Shield round the spinning drum of a pet nail grinder. Datum: the 30 mm ring face that it stands on.

- Drum: 14 mm across, from 16.7 to 25.7 up, turning clockwise seen from the tip. It may sway 0.6 mm.
- Claws must reach it: 4 mm thick for cats and small dogs, 8 mm for medium dogs. For larger ones the shield comes off by hand.
- Mount below: a dome 27.2 mm across and 1.7 high, coning in to a nose 21.3 mm across at 4.5 and 21.1 at its top, 11.5.
- The nose has two windows, front and back, open from 4.5 to 9.8, with floors at radius 9.7. Entries 3 mm wide lie 40 degrees anticlockwise of the closed position. Sprung bumps beside the closed position reach radius 10.15.
- A jerking paw pushes 5 N sideways at the tip.
- Claw dust, brushed off dry.
- Yearly need: 100,000.

Two openings serve the two claw sizes. The front port is 5 mm wide at its foot, 6.5 at the top and 8 high. The back port is a round pocket 11 mm wide that also cuts the roof, so a thicker claw can use the drum's end. Both open upward, which lets an ABS moulding leave a straight-pull mould.

The shell steps in from 30 to 24 to 19 mm, following mount and drum, with a 1.2 mm wall. At least 1.09 mm stays free round the drum, more than its sway, and 0.8 mm under the roof.

Two lugs, 1.5 mm wide and 4 high, reach in to radius 9.85: clear of the window floors by 0.15 mm, and 0.3 mm into the bumps. A 5 N push at the tip puts 5 × 27.5 / 24.85 = 5.5 N on a lug. The slot above each lug lets a mould blade form its top. Drag from the drum turns the guard toward closed.

The part in FreeCAD (millimetres):

```python
"""Guard."""

from math import radians, sin, tan

import FreeCAD as App
import Part
from FreeCAD import Vector

LENGTH = 165  # a name that ends in _Z is a height above the floor
DRAFT = 1
ROOT_R = 0.4
WALL, THIN_WALL, RIB = 2, 1.5, 1
SHUT_OFF = 3  # degrees of lean on the edges along which a mould's cavity shuts on its core
NECK_Z = 116
SHOULDER_H = 1
RING_D, RING_H = 30, 21.5
BEAD, BEAD_H, BAND_H, CONE_H = 0.3, 0.8, 2.5, 5.5
STEP_D, STEP_H, TIP_D = 24, 14.5, 19
PORT_W, PORT_FOOT_W, PORT_H, PORT_R, PORT_ANGLE = 6.5, 5, 8, 1, -13
SLOT_W, SLOT_H = 1.5, 9.5
GUARD_WALL, ROOF, BIG_PORT_D, BIG_PORT_H = 1.2, 1, 11, 7
LUG_R = 9.85
LUG_H = 4
DRUM_D = 14
GUARD_Z = NECK_Z + RING_H
GUARD_H = LENGTH - GUARD_Z


def lean(height, angle=DRAFT):
    return height * tan(radians(angle))


def rounded(corners):
    """A closed wire through (point, radius) corners; a radius of 0 leaves that corner sharp."""
    rounds = []
    for i, (p, r) in enumerate(corners):
        back = (corners[i - 1][0] - p).normalize()
        ahead = (corners[(i + 1) % len(corners)][0] - p).normalize()
        half = back.getAngle(ahead) / 2
        middle = p + (back + ahead).normalize() * (r / sin(half) - r)
        rounds.append((p + back * (r / tan(half)), middle, p + ahead * (r / tan(half))))
    edges = []
    for i, (start, middle, end) in enumerate(rounds):
        edges.append(Part.LineSegment(rounds[i - 1][2], start).toShape())
        if corners[i][1]:
            edges.append(Part.Arc(start, middle, end).toShape())
    return Part.Wire(edges)


def section(*points):
    """A half section through (radius, height) points; a third number rounds that corner."""
    return Part.Face(rounded([(Vector(p[0], 0, p[1]), sum(p[2:])) for p in points]))


def revolved(face):
    return face.revolve(Vector(0, 0, 0), Vector(0, 0, 1), 360)


def rectangle(width, depth, radius, z):
    x, y = width / 2, depth / 2
    return rounded([(Vector(*p, z), radius) for p in ((-x, -y), (x, -y), (x, y), (-x, y))])


def block(width, depth, height, spread, turn):
    """A block on the origin that spreads on all sides; it stands at a turn of 90 and hangs at -90."""
    x, y = width / 2, depth / 2
    wedge = Part.makeWedge(-x, 0, -y, -y - spread, -x - spread, x, height, y, y + spread, x + spread)
    return wedge.rotated(Vector(0, 0, 0), Vector(1, 0, 0), turn)


def guard_room():
    band, step, tip = (d / 2 - GUARD_WALL for d in (RING_D, STEP_D, TIP_D))
    drop = GUARD_WALL * tan(radians(22.5))
    return revolved(section(
        (0, 0), (band + lean(BAND_H), 0), (band, BAND_H - drop, ROOT_R), (step, CONE_H - drop, 1.5),
        (step - lean(STEP_H - CONE_H), STEP_H - ROOF, ROOT_R), (tip, STEP_H + SHOULDER_H - GUARD_WALL, 1),
        (tip - lean(GUARD_H - STEP_H), GUARD_H - ROOF, ROOT_R), (0, GUARD_H - ROOF)))


def guard_slots():  # one over each lug
    top = STEP_H + SHOULDER_H + ROOT_R
    flare = lean(top - SLOT_H, SHUT_OFF)
    slot = block(SLOT_W, 2 * WALL, GUARD_H, lean(GUARD_H, DRAFT / 2), 90)
    slot.translate(Vector(0, LUG_R + WALL, SLOT_H))
    # on the inside each flares up through the shoulder
    foot = rectangle(SLOT_W, RIB, ROOT_R - flare, SLOT_H)
    mouth = rectangle(SLOT_W + 2 * flare, RIB + 2 * flare, ROOT_R, top)
    flared = Part.makeLoft([foot, mouth], True, True)
    flared.translate(Vector(0, LUG_R + RIB / 2, 0))
    slot = slot.fuse(flared)
    return slot.fuse(slot.mirror(Vector(0, 0, 0), Vector(0, 1, 0)))


def guard_ports():
    sill, face, reach = GUARD_H - PORT_H, DRUM_D / 2, DRUM_D / 2 + TIP_D / 2
    # for medium dogs, at the back
    big_port = revolved(section((0, -BIG_PORT_H), (BIG_PORT_D / 2 - 0.5, -BIG_PORT_H, 3), (BIG_PORT_D / 2, 0), (0, 0)))
    big_port.translate(Vector(0, TIP_D / 2 - GUARD_WALL, GUARD_H))
    # for cats and small dogs
    outline = section((-PORT_FOOT_W / 2, sill, PORT_R), (PORT_FOOT_W / 2, sill, PORT_R),
                      (PORT_W / 2, GUARD_H), (-PORT_W / 2, GUARD_H))
    # its back leans
    profile = [(-face, GUARD_H), (-face - lean(PORT_H, SHUT_OFF), sill), (-reach, sill), (-reach, GUARD_H)]
    side = Part.Face(Part.makePolygon([Vector(-PORT_W, y, z) for y, z in profile + profile[:1]]))
    port = outline.extrude(Vector(0, -reach, 0)).common(side.extrude(Vector(2 * PORT_W, 0, 0)))
    return port.fuse(big_port).rotated(Vector(0, 0, 0), Vector(0, 0, 1), PORT_ANGLE)


ring, step, tip, shoulder = RING_D / 2, STEP_D / 2, TIP_D / 2, STEP_H + SHOULDER_H
guard = revolved(section(
    (0, 0), (ring + BEAD, 0), (ring + BEAD, BEAD_H - BEAD), (ring + lean(BAND_H), BEAD_H), (ring, BAND_H, 1), (step, CONE_H, 1),
    (step - lean(STEP_H - CONE_H), STEP_H, 1), (tip, shoulder, ROOT_R), (tip - lean(GUARD_H - shoulder), GUARD_H, 0.8), (0, GUARD_H)))
guard = guard.cut(guard_room()).cut(guard_slots()).cut(guard_ports())

# bayonet lugs
lug = block(SLOT_W, THIN_WALL, LUG_H, -lean(LUG_H, DRAFT / 2), -90)
lug_y = LUG_R + THIN_WALL / 2
lugs = [lug.translated(Vector(0, y, SLOT_H)) for y in (-lug_y, lug_y)]

result = guard.fuse(lugs).removeSplitter()
Part.show(result)
```
